Please design the rod that links a crank at a robot's shoulder to the tail of its upper arm. It pushes and pulls with up to 56 kN, reversing every cycle.

The datum is the line between its two pivots, 945 mm apart, and the plane through the middle of both joints.

- Each end holds a sealed spherical roller bearing, 40 × 80 × 28, centred on that plane and kept by a DIN 472 circlip, 80 × 2.5.
- Each end works in a fork whose cheeks are 56 mm apart. Thrust washers about 4.7 mm thick go on both sides. The fork leaves 60 mm of radius round the pivot.
- At the limits of travel, polyurethane buffers on the neighbouring arm meet the rod's ends squarely, 51.5 mm from the line of pivots.

It works in dust and splashes. One goes in each of 1,000 robots a year.

Reversing load and two large bearing eyes point to one piece without welds. I cast it in ductile iron, parted along its middle plane, with a solid shank that needs no core.

The shank is 58 × 42 mm. At 56 kN it sees about 24 MPa, and over 945 mm it would buckle only above 600 kN. It widens into the eyes through 240 mm radii.

The eyes are faced to 46 mm, which leaves the washers 0.3 mm of play a side. Milled flats 103 mm apart meet the buffers and give the vises their grip. Beside the bearing about 11.5 mm of wall remains, at some 55 MPa.

Both seats are bored from the same side in one clamping, which keeps the axes parallel and the distance true. Each stops at a 73 mm shoulder, and the circlip's groove lies just outside the bearing.

CAD program (build123d, mm):

```python
"""Parallel rod."""

import math
from functools import cache
from typing import NamedTuple
from build123d import *

FORE, AFT, LEFT, RIGHT, UP, DOWN = (Vector(v) for v in ((1, 0, 0), (-1, 0, 0), (0, 1, 0), (0, -1, 0), (0, 0, 1), (0, 0, -1)))
SIDES = (1, -1)  # left, right
PITCH = {3: 0.5, 4: 0.7, 5: 0.8, 6: 1, 8: 1.25, 10: 1.5, 12: 1.75, 16: 2, 20: 2.5, 24: 3}
STOCK = 3  # left on castings for machining
DRAFT = 2
LEAD_IN = 0.8
TIGHT = 0.05  # interference of a press fit


class Holes(NamedTuple):
    """Like holes: their mouths, the way out of the metal, diameter and depth."""
    at: list
    out: Vector
    d: float
    depth: float
    tapped: bool = False
    through: bool = False

    def below(self, d, depth, tapped=False, through=False):
        """The holes that go on from the floors of these."""
        return Holes([Vector(p) - self.out * self.depth for p in self.at], self.out, d, depth, tapped, through)

    def from_behind(self):
        """The same through holes, seen from their other mouths."""
        return self._replace(at=[Vector(p) - self.out * self.depth for p in self.at], out=-self.out)

    def places(self, lift=0):
        return [facing(Vector(p) + self.out * lift, self.out).location for p in self.at]


class Ring(NamedTuple):
    """A bearing, seal, nut or spacer."""
    bore: float
    d: float
    width: float


def facing(at, out):
    return Plane(at, x_dir=LEFT if abs(out.X) > 0.9 else FORE, z_dir=out)


def on_y(centre, y):
    return centre[0], y, centre[1]


def both_sides(centre, half, d=0, depth=0, through=False):
    return {s: Holes([on_y(centre, s * half)], LEFT * s, d, depth, through=through) for s in SIDES}


LOWER_ARM = 945
HUB = (0, 0)
ELBOW = (LOWER_ARM, 0)
ROD_BEARING, ROD_CIRCLIP = Ring(40, 80, 28), Ring(73, 83.5, 2.5)  # BS2-2208, DIN 472
GROOVE_PLAY = 0.15
ROD_EYE_FLAT = 51.5  # where the vises grip
ROD_HALF, ROD_EYE_R, ROD_SHANK = 23, 53, 29
ROD_SEATS = Holes([on_y(HUB, ROD_HALF), on_y(ELBOW, ROD_HALF)], LEFT, ROD_BEARING.d - TIGHT / 2, ROD_HALF + ROD_BEARING.width / 2)
ROD_HOLES = ROD_SEATS.below(ROD_CIRCLIP.bore, 2 * ROD_HALF - ROD_SEATS.depth, through=True)


def across(y=0):
    """The side view's plane at y; its normal points to the right."""
    return Plane.XZ.offset(-y)


def belt(circles, plane=Plane.XY, inset=0):
    """The face inside a line laid anticlockwise round circles (u, v, radius)."""
    wheels = [(Vector(u, v), r - inset) for u, v, r in circles]
    lines = []
    for (a, ra), (b, rb) in zip(wheels, wheels[1:] + wheels[:1]):
        normal = (b - a).normalized().rotate(Axis.Z, -math.degrees(math.acos((ra - rb) / (b - a).length)))
        lines.append((a + normal * ra, b + normal * rb))
    with BuildSketch(plane) as sketch:
        with BuildLine():
            for (start, end), (following, _) in zip(lines, lines[1:] + lines[:1]):
                Line(start, end)
                TangentArc(end, following, tangent=end - start)
        make_face()
    face = sketch.sketch.face()
    return face if face.normal_at().dot(plane.z_dir) > 0 else -face


def slab(circles, plane, ahead, behind=0, edge=0, draft=DRAFT, inset=0):
    """A cast body, drawn from its parting plane to one side or both, with rounded rims."""
    face = belt(circles, plane, inset)
    with BuildPart() as body:
        for outline, length in ((face, ahead), (-face, behind)):
            if length:
                extrude(outline, length, taper=draft)
                if edge:
                    fillet(body.faces().sort_by(Axis(plane.origin, outline.normal_at()))[-1].edges(), edge)
    return body.part


def boss(at, out, d, height, mode=Mode.ADD, draft=4):
    """A cast cone whose small end, d across, lies at a point and faces out."""
    with Locations(facing(at, out).location):
        Cone(d / 2 + height * math.tan(math.radians(draft)), d / 2, height, align=(Align.CENTER, Align.CENTER, Align.MAX), mode=mode)


def pads(holes, d, height=8):
    """Cast pads round holes, with stock on their faces."""
    for p in holes.at:
        boss(Vector(p) + holes.out * STOCK, holes.out, d, height + STOCK)


def drill(*groups):
    """Plain and tapped holes; a blind thread's core hole runs three pitches on."""
    for holes in groups:
        with Locations(*holes.places()):
            Cylinder(holes.d / 2, holes.depth, align=(Align.CENTER, Align.CENTER, Align.MAX), mode=Mode.SUBTRACT)
            if holes.tapped and not holes.through:
                pitch = PITCH[holes.d]
                Cylinder(round(holes.d - pitch, 1) / 2, holes.depth + 3 * pitch, align=(Align.CENTER, Align.CENTER, Align.MAX), mode=Mode.SUBTRACT)


def bore(*groups):
    """Seats, each with its lead-in."""
    drill(*groups)
    for holes in groups:
        with Locations(*holes.places()):
            Cone(holes.d / 2, holes.d / 2 + LEAD_IN, LEAD_IN, align=(Align.CENTER, Align.CENTER, Align.MAX), mode=Mode.SUBTRACT)


def groove_for(seats, bearing, circlip):
    """The circlip's groove just outside a bearing."""
    width = circlip.width + GROOVE_PLAY
    return Holes([Vector(p) - seats.out * (seats.depth - bearing.width - width) for p in seats.at], seats.out, circlip.d, width)


@cache
def parallel_rod_casting():
    neck, blend = 125, 240
    side = [(*HUB, ROD_EYE_R), (neck, -ROD_SHANK - blend, -blend), (LOWER_ARM - neck, -ROD_SHANK - blend, -blend),
            (*ELBOW, ROD_EYE_R), (LOWER_ARM - neck, ROD_SHANK + blend, -blend), (neck, ROD_SHANK + blend, -blend)]
    with BuildPart() as casting:
        add(slab(side, across(), ROD_HALF - 2, ROD_HALF - 2, edge=9))
        for centre in (HUB, ELBOW):
            for s in SIDES:
                pads(both_sides(centre, ROD_HALF)[s], 96, 12)
                boss(on_y(centre, 0), RIGHT * s, ROD_HOLES.d - 25, ROD_HALF + STOCK, Mode.SUBTRACT)
    return casting.part


with BuildPart() as bar:
    add(parallel_rod_casting())
    split(bisect_by=across(ROD_HALF))
    split(bisect_by=across(-ROD_HALF), keep=Keep.BOTTOM)
    for s in SIDES:
        split(bisect_by=Plane((0, 0, s * ROD_EYE_FLAT), z_dir=DOWN * s))
    bore(ROD_SEATS)
    drill(ROD_HOLES, groove_for(ROD_SEATS, ROD_BEARING, ROD_CIRCLIP))

result = bar.part
```
